Crews reach the plugs in a robot's forearm through an opening in its 4 mm lid, and this part closes it against rain. The opening is 152 mm across and 140 mm along the arm. From its centre, six M4 threads in the lid lie 83 mm to each side, at 0 and ±66 mm along. A sponge gasket 3 mm thick goes underneath, and rings round the screws stop it at 2 mm. Toward the elbow, a camera mast's flange begins 86 mm from the centre. It comes off for service only and carries no load beyond a hand leaning on it. Plan for 40 a year.

The mast's flange limits the overlap. I let the cover reach 14 mm past the opening all round, which makes it 180 x 168 mm and leaves 2 mm to the flange. The same 14 mm gives the sponge a wide band and leaves 7 mm from screw centre to edge.

It is flat 6061, 2 mm thick, cut by laser with its eight 4.5 mm holes and then painted. A folded rim would be stiffer, but it costs a bending step and room beside the mast. The corners have a 10 mm radius.

Along the sides the screws stand 66 mm apart. With the lid's six threads alone, the two cross edges would have none for 166 mm, and the sponge would lift the plate most in their middle. Soft EPDM sponge squeezed by a third pushes back with about 0.05 N/mm², which is 0.7 N per mm along the 14 mm band. Half the plate, as a beam 84 mm wide and 2 mm thick, would bow under that by 5 x 0.7 x 166⁴ / (384 x 69,000 x 56) = 1.8 mm. The push fades as the plate rises, so it would settle about 0.7 mm up. Of 1 mm of squeeze 0.3 mm would be left, too little to keep rain out once the sponge has taken a set.

So the plate has a seventh and an eighth hole, in the middle of each cross edge, 77 mm from the centre. That halves the span and brings the bow down to a sixteenth, about 0.1 mm, which leaves 0.9 mm of squeeze. The screw heads stay 5 mm clear of the mast's flange. I ask the lid's designer for an M4 thread under each of the two, and the gasket's designer for a 7 mm hole with its ring. At 83 mm, the gaps between screws on the cross edges are still the longest, and the first place to look at in a spray test.

The model, in build123d:

```python
"""Forearm hatch. The origin is on the elbow's axis, with y toward the elbow and z up: the opening's centre is at y = -532, the lid's top at z = 89."""

from collections import namedtuple
from functools import cache
from build123d import *

UP = (0, 0, 1)
CUT = Mode.SUBTRACT


def axes(origin, z_dir, x_dir=None):
    return Plane(origin=origin, x_dir=x_dir, z_dir=z_dir).location


CAP = "ISO4762"
BUTTON = "ISO7380"
SUNK = "ISO10642"
HEX = "ISO4017"
CLEARANCE = {3: 3.4, 4: 4.5, 5: 5.5, 6: 6.6, 8: 9, 10: 11, 12: 13.5}
HEADS = {  # diameter, height, key
    CAP: {3: (5.5, 3, 2.5), 4: (7, 4, 3), 5: (8.5, 5, 4), 6: (10, 6, 5), 8: (13, 8, 6), 10: (16, 10, 8)},
    BUTTON: {4: (7.6, 2.2, 2.5), 5: (9.5, 2.75, 3), 6: (10.5, 3.3, 4), 8: (14, 4.4, 5)},
    SUNK: {3: (6.72, 1.86, 2), 4: (8.96, 2.48, 2.5), 5: (11.2, 3.1, 3), 6: (13.44, 3.72, 4), 8: (17.92, 4.96, 5), 10: (22.4, 6.2, 6)},
    HEX: {6: (10, 4, 10), 12: (18, 7.5, 18)},
}
Screws = namedtuple("Screws", "kind d length grip out seats")
GASKET = 2
LID_TOP = 89
FORE_HATCH = (-76, 76, -602, -462)


def grid(xs, ys, zs):
    return [(x, y, z) for x in xs for y in ys for z in zs]


# The two at x = 0 hold the cross edges down against the sponge
FORE_HATCH_SCREWS = Screws(BUTTON, 4, 8, 4, UP, grid((-83, 83), (-598, -532, -466), [LID_TOP + 4]) + grid([0], (-609, -455), [LID_TOP + 4]))


def level_at(z):
    return Plane.XY.offset(z)


def rect(u0, u1, v0, v1, radius=0, mode=Mode.ADD):
    with Locations(((u0 + u1) / 2, (v0 + v1) / 2)):
        if radius:
            RectangleRounded(u1 - u0, v1 - v0, radius, mode=mode)
        else:
            Rectangle(u1 - u0, v1 - v0, mode=mode)


def grown(box, by):
    return box[0] - by, box[1] + by, box[2] - by, box[3] + by


def turned(*corners, mode=Mode.ADD):
    """A section of (diameter, z) revolved about z; a corner's third number is its chamfer."""
    points, section = [Vector(c[0] / 2, c[1]) for c in corners], []
    for k, (corner, here) in enumerate(zip(corners, points)):
        beside = (points[k - 1], points[(k + 1) % len(points)])
        section += [here + (p - here).normalized() * corner[2] for p in beside] if len(corner) == 3 else [here]
    with BuildSketch(Plane.XZ, mode=Mode.PRIVATE) as shape:
        Polygon(*section, align=None)
    revolve(shape.sketch, Axis.Z, mode=mode)


@cache
def clearance_hole(kind, d, grip):
    head = HEADS[SUNK][d][0] if kind == SUNK else 0
    mouth = [(head, 0), (CLEARANCE[d], (CLEARANCE[d] - head) / 2)] if head else [(CLEARANCE[d], 0)]
    with BuildPart(mode=Mode.PRIVATE) as hole:
        turned((0, 0), *mouth, (CLEARANCE[d], -grip - 0.5), (0, -grip - 0.5))
    return hole.part


def clear(*sets):
    add([axes(p, s.out) * clearance_hole(s.kind, s.d, s.grip) for s in sets for p in s.seats], mode=CUT)


plane = level_at(LID_TOP + GASKET)
opening = FORE_HATCH
rim = 14
thickness = 2
screws = FORE_HATCH_SCREWS

with BuildPart() as part:
    with BuildSketch(plane):
        rect(*grown(opening, rim), 10)
    extrude(amount=thickness)
    clear(screws)

result = part.part
```
